- Shares the battery's positive current among four motor fuses in a flying car prototype.
- All terminals are M8, level with each other and in one line. From the middle of the deck: the contactor at x -65, the fuses at x -165, -127, 127 and 165.
- Current: 300 A in through the contactor in hover and 540 A for short peaks, shared equally by the fuses.
- Supply: 104 V. To one side, the negative conductor's edge lies 47 from the line of terminals; to the other, a second positive link lies 37 away.
- A tap-off with an 18 wide palm sits on top at the contactor.
- Closed, dry box; bolted joints that must stay cool.
- Quantity: one a year.

Five terminals in a straight line call for a flat strip. The contactor feeds it between the two pairs of fuses, so no section carries more than half the current: 270 A at peak.

I use copper, 26 × 4 mm. The full section then sees 270 / 104 = 2.6 A/mm², and beside a bolt hole, where (26 − 8.5) × 4 = 70 mm² is left, 3.9 A/mm². Over the longest run, 192 mm from the contactor to the fuse at x 127, the loss is about 2 W.

The width gives the 18 mm palm a full seat. It also leaves 34 mm of air to the negative conductor.

The strip is 356 mm long, cut by laser with five 8.5 mm holes, which give the M8 bolts a little play for the terminals' tolerances. Its corners are rounded to 5 mm. Tin plating keeps the bolted faces from oxidising.

CAD program (CadQuery, mm):

```python
"""Plus bar."""

import cadquery as cq

BAR_W = 26
BAR_T = 4
BRANCH_FUSES = [(x, -20, 0) for x in (-165, -127, 127, 165)]
CONTACTOR_AT = (-65, 30, 0)
CLEAR = {3: 3.4, 4: 4.5, 5: 5.5, 6: 6.6, 8: 8.5}

PLUS_BAR = [x for x, *_ in (*BRANCH_FUSES, CONTACTOR_AT)]
holes = PLUS_BAR

result = (
    cq.Workplane("XY", origin=((max(holes) + min(holes)) / 2, 0, 0))
    .box(max(holes) - min(holes) + BAR_W, BAR_W, BAR_T, centered=(True, True, False))
    .edges("|Z")
    .fillet(5)
    .faces(">Z")
    .workplane(origin=(0, 0, BAR_T))
    .pushPoints([(x, 0) for x in holes])
    .hole(CLEAR[8])
)
```
